A duct-cleaning robot has a coated hood of 1.5 mm aluminium 5052 sheet that must be drawn down onto a foam seal along each side, and this part gives the hood's screws something to hold in. Measured from the middle screw, the other two M4 screws stand 112 mm ahead and astern, all on a line 6 mm inside the hood's side wall; they come up from below and reach 5 mm past the seal's upper face, which lies against this part. The front seal's foam begins 126.5 mm ahead and the stern's foam tape 117 mm astern, and the row must be closed between them; the hood comes off for service, wet disinfectant is about, and 20 are needed a year.

The hood's sheet is too thin for a thread, and loose nuts would be out of reach once it is down. I make one bar a side with three tapped M4 holes, welded to the wall. It is 5052 like the hood, so the two weld together and are coated as one, with the threads plugged.

The bar is 6 mm thick: the screws' 5 mm all find thread, and the holes go right through, so they are easy to tap and clean. At 12 mm wide, it puts the screws on its middle line with one edge against the wall, and gives the seal a flat seat. It also stiffens the hood's lower edge between screws. It is 243.5 mm long, so its ends meet the foam in front and behind and leave no gap. The blank is laser-cut from plate, then drilled and tapped.

The part in CadQuery (millimetres):

```python
"""Hood bar."""

import cadquery as cq

SHEET = 1.5  # thickness of the hood
BAR = 12  # width of this bar
STERN_Y = 122
HOOD_BAR_T = 6
NUT_PITCH = 112
NUT_Y = -1
DAM_T = 6
HOOD_FRONT = -135
HOOD_BAR_ENDS = HOOD_FRONT + SHEET + DAM_T - NUT_Y, STERN_Y - 6 - NUT_Y  # from the middle screw, ahead (-y) and astern (+y); the hood lifts 8 and slides 5 astern to come off, so the rear end stops 6 short of the robot's stern plate


def make_bar(t, front, rear):
    """A flat bar with three M4 threads right through it."""
    return (
        cq.Workplane("XY")
        .box(BAR, rear - front, t, centered=(True, False, False))
        .translate((0, front, 0))
        .faces(">Z")
        .workplane(origin=(0, 0, t))
        .rarray(1, NUT_PITCH, 1, 3)
        .hole(4)
    )


result = make_bar(HOOD_BAR_T, *HOOD_BAR_ENDS)
```
